A folding quadcopter arm has to click and stay put at both ends of its swing. This piece slides in the arm and is pushed against the fixed pivot. Each aircraft has four: 400,000 a year.

Measure from the pivot's axis, outward along the arm. The pivot is 8 mm across, with two V notches. Their points lie 2.75 mm from the axis, and each flank stands 55° from the radius. The notches are set 2.5° beyond the arm's stops.

The guide in the arm is 3.2 mm wide and ends at 10.3 mm. Over its height there is 3.2 mm of room. A coil spring, 3 mm outside and of 0.5 mm wire, pushes inward with 8 N when its near end is at 11.9 mm; its far end rests at 20.4 mm.

Up to 17 N mm tries to fold the arm in flight. Before the arm is mounted, the piece must not drop out toward the pivot.

A round nose of 1.5 mm radius rests on one flank of the notch, because the notch lies past the stop. It therefore keeps pressing the arm home. At rest the flank slopes 35 + 2.5 = 37.5°, and the nose's centre is 4.73 mm from the axis: 8 x tan 37.5° x 4.73 = 29 N mm, before friction. That exceeds the 17 N mm that tries to fold the arm.

To leave the notch, the nose moves back by 0.77 mm. It slides under load each time, so I use acetal, which runs well on plastic without grease.

The body is 3 mm wide and 2.8 mm high, which leaves 0.1 mm a side in the guide and 0.2 mm above and below. A collar 5 mm wide starts at 10.7 mm, 0.4 mm behind the guide's end, and catches there while the arm is loose. A 1.8 mm pip centres the spring. The nose's lower edge is bevelled, to ride over the pivot as the arm is set down.

It is moulded, with the parting plane through its axis.

The part in OpenSCAD (millimetres):

```openscad
// Detent. A round-nosed plunger along x. Its collar keeps it in the loose arm, and a pip centres the spring.

$fn = 96;
eps = 0.01;

NOTCH_R = 2.75;
NOTCH_FLANK = 55;
NOTCH_PAST = 2.5;
DETENT_W = 3;
DETENT_GUIDE = 10.3;
DETENT_FREE = 0.4;
DETENT_TAIL = 11.9;
SPRING_D = 3;
SPRING_WIRE = 0.5;

DETENT_NOSE = (NOTCH_R * sin(NOTCH_FLANK) + DETENT_W / 2) / sin(NOTCH_FLANK - NOTCH_PAST);  // its centre, as it rests on one flank

r = DETENT_W / 2;
collar = DETENT_GUIDE + DETENT_FREE;
tip = DETENT_NOSE - r;

module profile() {
    translate([DETENT_NOSE, 0]) circle(r);
    translate([DETENT_NOSE, -r]) square([DETENT_TAIL - DETENT_NOSE, DETENT_W]);
    translate([collar, -r - 1]) square([DETENT_TAIL - collar, DETENT_W + 2]);
}

// A round boss along x that is d across at its foot and narrows by draft. Its root sinks eps into the body.
module pip(d, length, draft) {
    translate([-eps, 0, 0])
        rotate([0, 90, 0])
            cylinder(h = length + eps, r1 = d / 2 + eps * tan(draft), r2 = d / 2 - length * tan(draft));
}

module detent() {
    difference() {
        linear_extrude(2 * (r - 0.1), center = true) profile();
        // lead-in over the pivot
        rotate([90, 0, 0])
            linear_extrude(2 * r, center = true)
                polygon([[tip - eps, 0.8 - r + eps], [tip - eps, -r], [tip + 0.8, -r]]);
    }
    translate([DETENT_TAIL, 0, 0]) pip(SPRING_D - 2 * SPRING_WIRE - 0.2, 1.2, 5);
}

detent();
```
